The top plate of a small indoor teaching robot carries its receiver and whatever pupils add. Positions run from the plate's underside, midway between the two wheels: x rearward, y right, z up, in mm.
- It rests on four 7 mm pillars at x ±34.5, y ±43.5, each with an M3 pilot hole in its end.
- Wheels 54 across turn at |y| 44 to 57, on an axle 18.3 below the underside.
- A cell holder ends 0.6 below the underside, so nothing may project there.
- The receiver board, 54 x 40 x 1, is centred at x 0, y 0. It has 3.2 holes at (−24, ±17.25) and (24, −17.25), and leads 1.3 long underneath.
- Four 1.3 mm wires run from the board's front edge to motors below.
- Payload: 0.1 kg at x 40.
- Room: a 130 circle.
- 100 a year, each replaceable singly without tooling.

With nothing allowed below the underside, the plate prints flat on the bed in PLA, with all raised features on top. No tooling is needed.

A 120 mm disc reaches past the pillars. Notches 56.5 mm long, with 77 mm left between them, let the wheels through.

Thickness is 3 mm. The payload's 1 N midway between pillars 87 mm apart gives 22 N mm. On the 32 mm strip behind the notches that is about 0.5 MPa.

The board stands on bosses 7 mm across and 4 mm high, which leave 2.7 mm under its leads. Three have 2.5 mm pilots right through boss and deck, so an M3 screw forms its thread in 7 mm of plastic. The fourth boss only supports the corner that has no hole.

A 15 mm hole centred 40.5 mm ahead of the middle takes the four wires, just in front of the board. The pillar screws pass 3.4 mm holes with a small lead-in.

CAD program (build123d, mm):

```python
"""Upper deck."""

from build123d import *

M3_CLEAR = 3.4
M3_PILOT = 2.5
LEAD_IN = 0.4
DECK_D = 120
DECK_T = 3
NOTCH_L, WAIST, TIP_R = 56.5, 77, 0.3
PILLAR_X = 34.5
PILLAR_Y = 43.5
WIRE_HOLE_D, WIRE_HOLE_X = 15, -40.5
PILLARS = [(x, y) for x in (-PILLAR_X, PILLAR_X) for y in (-PILLAR_Y, PILLAR_Y)]
BOSS_D, BOSS_H, BOSS_X, BOSS_Y = 7, 4, 24, 17.25
BOARD_SCREWS = [(-BOSS_X, -BOSS_Y), (-BOSS_X, BOSS_Y), (BOSS_X, -BOSS_Y)]
BOARD_REST = (BOSS_X, BOSS_Y)  # a fourth boss, without a screw


def deck_outline():
    with BuildSketch() as outline:
        Circle(DECK_D / 2)
        with Locations((0, (WAIST + DECK_D) / 2), (0, -(WAIST + DECK_D) / 2)):
            Rectangle(NOTCH_L, DECK_D, mode=Mode.SUBTRACT)
        fillet([v for v in outline.vertices() if abs(v.Y) > WAIST / 2 + 1], TIP_R)
    return outline.sketch


with BuildPart() as deck:
    extrude(deck_outline(), amount=DECK_T)
    with Locations(*[(x, y, DECK_T) for x, y in PILLARS]):
        CounterSinkHole(M3_CLEAR / 2, M3_CLEAR / 2 + LEAD_IN, counter_sink_angle=90)
    with Locations((WIRE_HOLE_X, 0)):
        Hole(WIRE_HOLE_D / 2)
    with BuildSketch(Plane.XY.offset(DECK_T)):
        with Locations(*BOARD_SCREWS, BOARD_REST):
            Circle(BOSS_D / 2)
    extrude(amount=BOSS_H)
    with Locations(*[(x, y, DECK_T + BOSS_H) for x, y in BOARD_SCREWS]):
        CounterSinkHole(M3_PILOT / 2, M3_PILOT / 2 + LEAD_IN, counter_sink_angle=90)

result = deck.part
```
